Please design the outer half of a split crossed roller race for a small gearbox output. It also houses the output seal. The datum is the joint face with the other half, heights outward.

The other half is 44 mm across, with a 33.8 mm recess 1.55 mm deep. Thirty-six rollers, 2.5 x 2.4 mm, stand on a 29.5 mm circle at -1.5, tilted 45° in turn. The turning inner race is 29 mm across up to 0.5; above it is a 23.5 mm neck, whose end face lies at 5.5. The seal is 23.5 x 30.5 x 2.5 and must stay below that face.

Eighteen M2 screws with 3.9 mm washers clamp the halves, on a 40 mm circle, in groups of three 15° apart, centred on 0°, 60° and so on. A 1.2 mm dowel at 90° on 40.2 stands 1 mm proud of the joint. The arm pulls sideways with up to 450 N. 1,000 a year.

Line contact on small rollers needs a hard track, so this is 100Cr6, turned from tube, drilled while soft, hardened and ground.

The track is a 45° cone that ends in a 30 mm bore, 0.5 mm a side clear of the inner race. The spigot is 33.796 mm, for 0.004 of play, and 1.45 long. It stops 0.1 mm short of the recess floor, so the halves meet only on their flat faces and the roller size sets the preload.

Over the rollers a shelf comes in to 27 mm. It stops the seal and clears the inner race by 0.3 mm. The seal sits in a boss with a 1.75 mm wall, whose top at 5.2 is below the output face. The boss is 34 mm outside, which keeps its 0.4 mm fillet clear of the washers. The clamping rim is 2 mm thick, and the dowel's hole is blind, 1.1 deep.

The part in CadQuery (millimetres):

```python
"""Upper race."""

from math import cos, dist, radians, sin, sqrt
import cadquery as cq

BREAK, LEAD_IN = 0.2, 0.3
RACE_PLAY = 0.004
END_PLAY, ROOM = 0.1, 0.3  # beside a piece that runs between faces; between pieces that pass each other
BODY_D, BLEND = 44, 0.4
RACE_T = 2
BOSS_D, BOSS_H = 34, 3.2
SCREW_PCD, SCREW_GROUPS, SCREW_STEP = 40, 6, 15  # groups of three
SCREW_HOLE_D = 2.2
DOWEL_L = 6
DOWEL_ANGLE, DOWEL_DEPTHS, DOWEL_HOLE_D = 90, (3, 4), 1.3
SPIGOT_D, SPIGOT_H, SPIGOT_GAP = 36.4, 2.4, 0.1  # the other half's own spigot, in the gearbox case; the same gap is left at the end of this part's spigot
DOWEL_PCD = (BODY_D + SPIGOT_D) / 2  # in the middle of the case wall that holds the dowel, behind the other half, 1.6 d from each edge
RACE_SPIGOT_D, RACE_SPIGOT_H = 33.8, 1.5  # upper race in lower race
OUTPUT_D = 23.5
ROLLER_PCD = 29.5
ROLLER_D = 2.5
RACE_GAP = 0.25
RACE_HALF_W = 2
PIN_L = 15.8
SUPPORT_T = 4
POST_THREAD = 2.5
HUB_D = 14
STUB = 6
INPUT_SEAL = (HUB_D, 20, 3)
SEAL_STOP_T = 0.8
SEAL_SHELF_D = 27
OUTPUT_SEAL, SEAL_SUNK = (OUTPUT_D, 30.5, 2.5), 0.1
Z_BASE = STUB
Z_THRUST = Z_BASE + INPUT_SEAL[2] + SEAL_STOP_T
Z_SUPPORT = Z_THRUST + ROOM + POST_THREAD
Z_FLOOR = Z_SUPPORT + SUPPORT_T
Z_LOWER_RACE = Z_FLOOR + PIN_L + END_PLAY + SPIGOT_H
Z_UPPER_RACE = Z_LOWER_RACE + RACE_T
Z_SHOULDER = Z_UPPER_RACE + RACE_T
Z_BOSS = Z_SHOULDER + BOSS_H
Z_SEAL = Z_BOSS - SEAL_SUNK - OUTPUT_SEAL[2]
VEE = ROLLER_D / sqrt(2)  # from a roller's middle to the root of each race
SCREW_ANGLES = [360 / SCREW_GROUPS * group + SCREW_STEP * k for group in range(SCREW_GROUPS) for k in (-1, 0, 1)]


def polar(pcd, angle, z=0):
    return (pcd / 2 * cos(radians(angle)), pcd / 2 * sin(radians(angle)), z)


def chamfered(corners):
    """The points (radius, z) of a turned outline, from its corners (diameter, z) or (diameter, z, chamfer)."""
    plain, points = [(c[0] / 2, c[1]) for c in corners], []
    for k, (r, z) in enumerate(plain):
        if len(corners[k]) == 2:
            points.append((r, z))
            continue
        for other in (plain[k - 1], plain[(k + 1) % len(plain)]):
            share = corners[k][2] / dist((r, z), other)
            points.append((r + (other[0] - r) * share, z + (other[1] - z) * share))
    return points


def half_section(corners):
    return cq.Workplane("XZ").polyline(chamfered(corners)).close()


def circles(part, d, z):
    return part.edges().filter(
        lambda e: e.geomType() == "CIRCLE" and abs(e.radius() - d / 2) < 0.01 and abs(e.Center().z - z) < 0.01)


def screw_places(z=0):
    return [polar(SCREW_PCD, angle, z) for angle in SCREW_ANGLES]


def dowel_place(z=0):
    return polar(DOWEL_PCD, DOWEL_ANGLE, z)


RACE_BORE = ROLLER_PCD + 2 * RACE_GAP
RACE_MOUTH = ROLLER_PCD + 2 * (VEE - SPIGOT_GAP / 2)
RACE_FLANK = VEE - RACE_GAP
UPPER_TIP = SPIGOT_GAP / 2 - RACE_SPIGOT_H
SHELF_FROM, SHELF_TO = RACE_HALF_W + ROOM - RACE_SPIGOT_H, Z_SEAL - Z_UPPER_RACE  # the output seal stops on this shelf
UPPER_RACE_SECTION = [
    (RACE_MOUTH, UPPER_TIP), (RACE_SPIGOT_D - RACE_PLAY, UPPER_TIP, BREAK), (RACE_SPIGOT_D - RACE_PLAY, 0), (BODY_D, 0, BREAK), (BODY_D, RACE_T, BREAK),
    (BOSS_D, RACE_T), (BOSS_D, RACE_T + BOSS_H, LEAD_IN), (OUTPUT_SEAL[1], RACE_T + BOSS_H, LEAD_IN), (OUTPUT_SEAL[1], SHELF_TO), (SEAL_SHELF_D, SHELF_TO),
    (SEAL_SHELF_D, SHELF_FROM), (RACE_BORE, SHELF_FROM), (RACE_BORE, RACE_FLANK - RACE_SPIGOT_H)]
DOWEL_POCKET = DOWEL_L - DOWEL_DEPTHS[0] - RACE_T + END_PLAY

race = half_section(UPPER_RACE_SECTION).revolve(360, (0, 0, 0), (0, 1, 0))
race = circles(race, BOSS_D, RACE_T).fillet(BLEND)
race = race.copyWorkplane(cq.Workplane("XY")).pushPoints(screw_places(RACE_T)).hole(SCREW_HOLE_D)

# blind from below
below = cq.Plane(origin=dowel_place(), xDir=(1, 0, 0), normal=(0, 0, -1))
race = race.copyWorkplane(cq.Workplane(below)).cskHole(DOWEL_HOLE_D, DOWEL_HOLE_D + 2 * LEAD_IN, 118, DOWEL_POCKET)

result = race
```
